This is the lid of a flat vacuum gate valve. The drive stands on it and the gate's linkage hangs below, so that all of it lifts out together. The origin is the centre of the underside, with x along the lid.

- Body flange: 176 x 70 mm, opening 144 x 28.6 mm. A 2.62 mm O-ring lies in its groove on a 154 x 40 mm course. M6 threads at x ±53 and ±81, y ±28; 4 mm dowels at (−83, 0) and (83, 5), 6 mm proud.
- Bellows collar: 34.96 mm spigot on the centre, let in from above and welded.
- Drive housing: 62 mm square foot, M5 screws at ±25, ±25, reaching 6 mm in. It lifts with up to 4 kN.
- Linkage bracket: foot 15.4 x 14.4 mm at x −31.5, to be lined up and welded; up to 4.6 kN sideways and 3.1 kN down.
- 1e-9 mbar below, 150 °C bake; 800 a year.

The lid must seal, line up three neighbours and carry the drive's pull. It is a 10 mm plate of 304, which welds to collar and bracket, milled all over from a laser-cut blank.

The lid is weakest across the 35 mm centre hole, where 35 mm of width is left. With the housing lifting by 2 kN on each side, 28 mm inside the nearest M6 screws, the stress is 2,000 × 28/(35 × 10²/6) = 96 MPa; the bracket's load adds to that, to be tested.

The O-ring's groove is in the body, so the underside only has to be a smooth face where the ring runs. The M5 threads can go right through because they lie outside the ring. The M6 heads are sunk 6 mm and stand clear of the housing, which therefore stays on when the lid comes off.

A pocket 1.5 mm deep and 14.45 mm wide lines the bracket up for welding. Its open ends vent the joint.

The part in OpenSCAD (millimetres):

```openscad
// Bonnet.

$fn = 96;

CAP_SEAT = [6.6, 11, 6];  // ISO 4762, M6: hole, counterbore, its depth
BONNET_L = 176;
BONNET_W = 70;
BONNET_T = 10;
BONNET_R = 5;
BONNET_Z = 294;
BONNET_CHAMFER = 0.5;
BONNET_SCREWS = [for (x = [-81, -53, 53, 81], y = [-28, 28]) [x, y]];
BONNET_DOWELS = [[-83, 0], [83, 5]];  // one off the middle, so that the gate can only face the front
DOWEL_HOLE = 4.1;
DOWEL_DEEP = 7;
LUG_T = 6;
PIVOT_X = -21;
PIVOT_Z = 273;
EYE_R = 7;
LINK_T = 4;
BRACKET_LEAN = 25;
BRACKET_SUNK = 1.5;
FORK_GAP = LUG_T + 0.4;
FORK_W = FORK_GAP + 2 * LINK_T;
COLLAR_D = 35;
FOOT_PITCH = 50;
FOOT_SCREWS = [for (x = [-1, 1], y = [-1, 1]) [x * FOOT_PITCH / 2, y * FOOT_PITCH / 2]];
eps = 0.01;

module plate() {
    hull()
        for (x = [-1, 1], y = [-1, 1])
            translate([x * (BONNET_L / 2 - BONNET_R), y * (BONNET_W / 2 - BONNET_R), 0]) {
                cylinder(r = BONNET_R, h = BONNET_T - BONNET_CHAMFER);
                translate([0, 0, BONNET_T - BONNET_CHAMFER])
                    cylinder(r1 = BONNET_R, r2 = BONNET_R - BONNET_CHAMFER, h = BONNET_CHAMFER);
            }
}

module through_hole(d) {
    translate([0, 0, -eps])
        cylinder(d = d, h = BONNET_T + 2 * eps);
}

module cap_seat() {
    through_hole(CAP_SEAT[0]);
    translate([0, 0, BONNET_T - CAP_SEAT[2]])
        cylinder(d = CAP_SEAT[1], h = CAP_SEAT[2] + eps);
}

// The pocket that lines the bracket up for welding; its open ends vent the foot.
module bracket_seat(r = 3.5) {
    translate([PIVOT_X - (BONNET_Z + BRACKET_SUNK - PIVOT_Z) * tan(BRACKET_LEAN), 0])
        offset(r = r)
            square([2 * EYE_R + 10 - 2 * r, FORK_W + 0.05 - 2 * r], center = true);
}

module bonnet() {
    difference() {
        plate();
        through_hole(COLLAR_D);
        for (p = BONNET_SCREWS)
            translate(p) cap_seat();
        for (p = FOOT_SCREWS)
            translate(p) through_hole(5);
        for (p = BONNET_DOWELS)
            translate([p[0], p[1], -eps])
                cylinder(d = DOWEL_HOLE, h = DOWEL_DEEP + eps);
        translate([0, 0, -eps])
            linear_extrude(BRACKET_SUNK + eps)
                bracket_seat();
    }
}

bonnet();
```
